- A camera drone of 8 kg lands on two level skids. This part closes each skid end and is the only thing that should touch flat ground at rest.
- Skid: aluminium tube, 14 mm outside, 1 mm wall, cut square and open at the end.
- Other leg pieces reach 10 mm below the tube's axis.
- At least 30 mm of tube is free at each end.
- Touchdown at 1 m/s: about 170 N on each end, on concrete, gravel or grass.
- It must stay on in flight and come off by hand for replacement.
- Outdoors, in sun, up to 40 °C.
- 240 a year.

Grip, cushioning and weather all point to EPDM rubber. The shape is a plain cup, so a simple mould that parts at the mouth makes it, and 240 a year is enough to justify one.

The outside is 24 mm. That puts the ground 12 mm below the tube's axis and leaves the other leg pieces 2 mm clear at rest. A hard landing can still close that gap.

The bore is 13.4 mm for a 14 mm tube. Stretched by about 4.5%, the cap holds itself over 30 mm of length, with no glue or clip, and can be pulled off. That leaves about 5 mm of rubber under the tube to soften the blow. The closed end is 4 mm thick, so the tube's sawn edge doesn't cut through. Its outer edge is rounded to 2.5 mm, and a 0.8 mm chamfer at the mouth helps it onto the tube.

The model, in CadQuery:

```python
"""Skid cap."""

import cadquery as cq

SKID_D = 14
SKID_CAP_D, SKID_CAP_L, SKID_CAP_END = 24, 34, 4

cap = (
    cq.Workplane("XY", origin=(0, 0, -SKID_CAP_END))
    .circle(SKID_CAP_D / 2)
    .extrude(SKID_CAP_L)
    .faces("<Z")
    .edges()
    .fillet(2.5)
    .faces(">Z")
    .workplane()
    .hole(SKID_D - 0.6, SKID_CAP_L - SKID_CAP_END)  # stretched over the skid
    .faces(">Z")
    .edges(cq.selectors.RadiusNthSelector(0))
    .chamfer(0.8)
)

result = cap
```
